In a model truck's steering, two cranks carry a cross link between them. This is the one that the servo doesn't drive: it only guides the link.

Datum: the crank's pivot axis, at the level of the suspension arms' inner pins; heights are along the axis.
- Pivot: a fixed post from 5.6 to 36.2 mm high. It is 7 mm across at the foot and tapers by 0.6 degrees a side. A screw head closes the top.
- The cross link turns on a 3 mm screw pin, 20 mm from the pivot. Its underside is at 13 mm.
- Lock: 35 degrees each way. On the outer side a fixed stop, with its top at 2 mm, stands 15.5 mm from the fore-and-aft line through the pivot.
- Load: 25 N at the pin.
- Grit, no lubrication.
- 50,000 a year.

It rubs on a plastic post without oil, so I mould it in acetal.

The bore's clearance lets the pin shift 0.3 mm sideways, however long the tube is. Tilt on the post adds play up and down, and length does cut that. I use nearly all of the post's height with a tube 30.2 mm long and 11 mm across, whose bore follows the taper with 0.15 mm a side. It can tilt by 0.3 / 30.2, or 0.2 mm up and down at the pin. A hub 8 mm long would allow 0.75 mm.

The arm is 6 mm wide and 3.8 mm thick. The crank turns freely, so the link can't bend the arm sideways. Its worst load comes at the stop: the link, 3 mm thick, pushes the pin at 14.5 mm, and the stop holds the boss at about 1 mm. That couple is 25 N x 13.5 mm = 338 N mm. With the arm at 35 degrees, 276 N mm of it twists the arm and 194 N mm bends it up or down. This gives 14 MPa of shear and 13 MPa of bending, or about 27 MPa combined; acetal yields at about 65 MPa.

At its end is a boss 8 mm across. At 35 degrees its centre has moved 20 x sin 35 = 11.5 mm sideways, and its 4 mm radius meets the stop at 15.5. The boss therefore reaches down to 0.2 mm, below the stop's top edge. Upward it ends at 12.8 mm, so the link stays free by 0.2 mm. The pin's thread forms in its 2.5 mm bore.

CAD program (FreeCAD, mm):

```python
"""Bellcrank."""

import math

import FreeCAD as App
import Part
from FreeCAD import Vector

DRAFT = 0.6
PLAY = 0.2
PILOT = 2.55
CRANK_ARM = 20
CRANK_SEAT = 5.6
CRANK_H = 36
CRANK_POST = 7
RACK_Z = 13

slope = math.tan(math.radians(DRAFT))

foot = CRANK_SEAT + PLAY
crank = Part.makeCylinder(11 / 2, CRANK_H - foot, Vector(0, 0, foot))
arm = Part.makeBox(6, CRANK_ARM, 4.2 - 2 * PLAY, Vector(-6 / 2, -CRANK_ARM, RACK_Z - 4.2))
boss = Part.makeCylinder(8 / 2, RACK_Z - 2 * PLAY, Vector(0, -CRANK_ARM, PLAY))
crank = crank.fuse([arm, boss])

# A cored hole: a deep one has draft.
hole_r = (CRANK_POST + 0.3) / 2
hole_h = CRANK_H - foot
hole = Part.makeCone(hole_r, hole_r - hole_h * slope, hole_h, Vector(0, 0, foot))

# The pin's hole is cored from both ends, and is 2.5 mm across in its middle.
middle = Vector(0, -CRANK_ARM, RACK_Z / 2)
bore_r = (PILOT - 0.05) / 2
bore_h = RACK_Z / 2 - PLAY
bore = Part.makeCone(bore_r, bore_r + bore_h * slope, bore_h, middle)

result = crank.cut(hole).cut(bore).cut(bore.mirror(middle, Vector(0, 0, 1)))
Part.show(result)
```
